- Encloses the carriage of a ball screw axis and cushions it at the end stops; 1,500 a year.
- Millimetres from the carriage's middle (x), centre (y) and base underside (z).
- Carriage body: x ±28.5, y ±23.3, top at z 44.9. Two load pads, 8 wide and 57 long at y ±14, rise to z 47, where flat tooling is bolted on.
- Grooves 1 deep across both end faces, z 34 to 36.5, are there to hold on to.
- End pieces reach x ±37, y ±23 and z 42.6, and take the stop load. Beyond y ±14 they stay below z 33, which leaves the grooves open there.
- Running through: a 15 diameter screw at z 28.8; a base 40 wide up to z 19, with 8 diameter rails at y ±15.5, z 19.
- A switch flag is screwed on from either side with M3 screws at x 0, z 38.65 and 30.65.
- Must come off by hand for greasing. No wider than 60.

A shell with windows and clips in one piece suits moulding in ABS, with an even 1.6 mm wall and 0.5 degrees of draft. It measures 78 x 51 mm.

The top is at z 46.5, so the pads stand 0.5 mm proud and the tooling never rests on plastic. Four hooks reach into the end grooves by 0.5 mm. Their barbs are ramped both ways, so the cover snaps on and pulls off without a tool. Tooling and flags must be unscrewed first, though: the tooling lies 0.5 mm above the cover, and a flag's screws pass through its wall. The pads' windows continue down to the barbs, which lets the mould form the upper ramps through them with no extra slides there.

Only the flag holes need side cores. Behind them a rib fills the gap to the body, otherwise the M3 screws would bend the wall inward. The end walls stand about 0.3 mm off the end pieces: at a stop the plastic touches first and the metal behind takes the load. Openings leave 1 mm round the screw and 0.7 mm round the rails.

The part in build123d (millimetres):

```python
"""Cover."""

from math import radians, tan
from build123d import *

AXIS_Z = 28.8
CARRIAGE_L = 78
CARRIAGE_W = 51
DRAFT = 0.5
BASE_W = 40
RAIL_D, RAIL_Y, RAIL_Z = 8, 15.5, 19
PAD_Z, PAD_L, PAD_W = 47, 57, 8
LOAD_HOLES = (25, 28)
FLAG_ZS = (PAD_Z - 8.35, PAD_Z - 8.35 - 8)
COVER_TOP, COVER_BOTTOM, COVER_WALL = 46.5, 17.7, 1.6
BODY_W = 46.6
BODY_TOP = COVER_TOP - COVER_WALL
CATCH_Z = 36.5
COVER_CORNER, COVER_EDGE, COVER_HEM = 1.5, 0.5, 0.8
ARCH_W, COVER_GAP, WINDOW_GAP, FLAG_HOLE = 17, 0.7, 0.2, 3.5
HOOK_Y, HOOK_W, HOOK_T, BARB, BARB_H = 15.8, 3.6, 1.2, 0.7, 2.4
FLAG_RIB_W, FLAG_RIB_Z = 8, 26  # backs the wall where a flag is screwed on
UP = (Align.CENTER, Align.MIN)
SIDES = (-1, 1)


def pair(y, z):
    return [(side * y, z) for side in SIDES]


def arch():
    """The way for the screw through the cover, open below."""
    with BuildSketch() as sketch:
        with Locations((0, AXIS_Z)):
            Circle(ARCH_W / 2)
        foot = ARCH_W / 2 + AXIS_Z * tan(radians(2 * DRAFT))
        Polygon(*pair(foot, 0), *pair(-ARCH_W / 2, AXIS_Z), align=None)
    return sketch.sketch


def cover_room():
    with BuildPart() as room:
        with BuildSketch(Plane.XY.offset(COVER_BOTTOM)):
            Rectangle(CARRIAGE_L - 2 * COVER_WALL, CARRIAGE_W - 2 * COVER_WALL)
        extrude(amount=BODY_TOP - COVER_BOTTOM, taper=DRAFT)
        fillet(room.edges() - room.edges().group_by(Axis.Z)[0], COVER_EDGE)
        with BuildSketch(Plane.XY.offset(BODY_TOP)), GridLocations(0, BODY_W + COVER_WALL, 1, 2):
            Rectangle(FLAG_RIB_W, COVER_WALL)
        extrude(amount=FLAG_RIB_Z - BODY_TOP, taper=DRAFT, mode=Mode.SUBTRACT)
        with BuildSketch(Plane.YZ):  # ways for screw and base
            add(arch())
            with Locations(pair(RAIL_Y, RAIL_Z / 2)):
                SlotCenterToCenter(RAIL_Z, RAIL_D + 2 * COVER_GAP, rotation=90)
            with Locations(pair(BASE_W / 2 - 1, 0)):
                Rectangle(2 * (1 + COVER_GAP), RAIL_Z + COVER_GAP, align=UP)
        extrude(amount=CARRIAGE_L, both=True)
    return room.part


def cover_windows():
    """The pads' windows, carried down to the barbs, whose 45 degree release ramps are moulded through them."""
    ramp = BARB + 0.1
    bottom = CATCH_Z + WINDOW_GAP - ramp
    with BuildPart() as windows:
        with BuildSketch(Plane.XY.offset(bottom)):
            with GridLocations(0, LOAD_HOLES[1], 1, 2):
                Rectangle(PAD_L + 2 * WINDOW_GAP, PAD_W + 2 * WINDOW_GAP)
        extrude(amount=PAD_Z - bottom, taper=-DRAFT)
        chamfer(windows.edges().group_by(Axis.Z)[0].filter_by(Axis.Y), ramp)
    return windows.part


root, tip = PAD_L / 2 + WINDOW_GAP, CATCH_Z - BARB_H
with BuildPart() as cover:
    with BuildSketch(Plane.XY.offset(COVER_BOTTOM)):
        Rectangle(CARRIAGE_L, CARRIAGE_W)
    extrude(amount=COVER_TOP - COVER_BOTTOM, taper=DRAFT)
    fillet(cover.edges().filter_by(Axis.X).group_by(Axis.Z)[-1], COVER_CORNER)
    fillet(cover.edges().filter_by(Axis.X).group_by(Axis.Z)[0], COVER_HEM)
    fillet([e for face in cover.faces() if abs(face.normal_at().X) > 0.9 for e in face.edges()], COVER_EDGE)
    add(cover_room(), mode=Mode.SUBTRACT)
    with BuildSketch(*[Plane.XZ.offset(side * HOOK_Y) for side in SIDES]):  # four snap hooks
        Polygon((root + 0.3, tip), (root + HOOK_T - 0.1, tip), (root + HOOK_T, BODY_TOP), (root - BARB, BODY_TOP),
                (root - BARB, CATCH_Z - 1), align=None)
        mirror(about=Plane.YZ)
    extrude(amount=HOOK_W / 2, both=True)
    add(cover_windows(), mode=Mode.SUBTRACT)
    with Locations(Plane.XZ), Locations([(0, z) for z in FLAG_ZS]):
        Hole(FLAG_HOLE / 2)

result = cover.part
```
